Inside a 500 V solar combiner, a bare brass bar joins the negative leads. It needs an insulating holder that keeps fingers off it. Measure from the middle of the holder's back: x right, y up, z forward.

- Bar: 31 × 10 × 14 mm, its foot at z = 5.5. Its clamping screws are driven from the front with up to 2.5 N·m.
- Leads, all at z = 11: four of 2.5 mm² from below at x = ±6.5 and ±12, and one of 10 mm² from above at x = 0.
- Cover: closes the front at z = 21. Its two snap legs, 6 mm wide, stand 35 mm apart at the ends; their barbs catch at z = 13.5.
- Mounting plate: 3.5 mm tapping screws at (±10, 10.5). Other parts begin at y = 16.

The air reaches 80 °C. Quantity: 20,000 yearly.

This is an open-fronted box of flame-retardant PA6, which insulates and stands the 80 °C. It is injection moulded, 35 × 14 × 21 mm, with walls under 2 mm thick.

The pocket is 31.5 × 10.5 mm at its mouth, so the bar drops in but can't turn. A screw tightened with 2.5 N·m presses it against the long walls with about 2,500 / 31 = 81 N at each end. Two ribs carry the bar at z = 5.5.

The four string leads enter through two slots of 11.1 × 5.6 mm, too low for a finger. The 10 mm² lead has a 9 mm round hole opposite.

Each end wall has a window 6.6 mm wide. Its upper edge lies at z = 13.75, so the cover's barb snaps in with 0.25 mm of play. Slides core the windows and wire openings.

Two ears, 1.5 mm thick, take the screws outside the live pocket.

The model, in CadQuery:

```python
"""Junction box."""

import cadquery as cq

DRAFT = 0.5
JUNCTION_W = 35
JUNCTION_H = 14
JUNCTION_D = 21
JUNCTION_T = 1.5
JUNCTION_EARS = [(-10, 10.5), (10, 10.5)]
BAR_L = 31
BAR_W = 10
BAR_Z = 5.5
BAR_WIRE_Z = 11

box = cq.Workplane("XY").rect(JUNCTION_W, JUNCTION_H).extrude(JUNCTION_D, taper=DRAFT)
cavity = (
    cq.Workplane("XY", origin=(0, 0, JUNCTION_D))
    .rect(BAR_L + 0.5, BAR_W + 0.5)
    .extrude(JUNCTION_T - JUNCTION_D, taper=DRAFT)
)
box = box.cut(cavity)

for x, y in JUNCTION_EARS:
    # carries the bar
    rib = (
        cq.Workplane("XY", origin=(x, 0, JUNCTION_T))
        .rect(1.2, BAR_W + 2)
        .extrude(BAR_Z - JUNCTION_T, taper=DRAFT)
    )
    ear = (
        cq.Workplane("XY", origin=(x, (y + 4) / 2, 0))
        .placeSketch(cq.Sketch().rect(8, y + 4).vertices().fillet(3.5))
        .extrude(JUNCTION_T, taper=DRAFT)
    )
    box = box.union(rib).union(ear)

ear_holes = cq.Workplane("XY").pushPoints(JUNCTION_EARS).circle(2).extrude(JUNCTION_T)

link_mouth = (
    cq.Workplane("ZX", origin=(0, BAR_W / 2 - 0.5, 0))
    .center(BAR_WIRE_Z, 0)
    .circle(4.5)
    .extrude(JUNCTION_H)
)

string_mouths = (
    cq.Workplane("XZ", origin=(0, -(BAR_W / 2 - 0.5), 0))
    .pushPoints([(-9.25, BAR_WIRE_Z), (9.25, BAR_WIRE_Z)])
    .rect(11.1, 5.6)
    .extrude(JUNCTION_H)
    .edges("|Y")
    .fillet(2)
)

# one bar through both end walls
barb_windows = cq.Workplane("XY", origin=(0, 0, JUNCTION_D - 8.625)).box(2 * JUNCTION_W, 6.6, 2.75)

result = box.cut(ear_holes).cut(link_mouth).cut(string_mouths).cut(barb_windows)
```
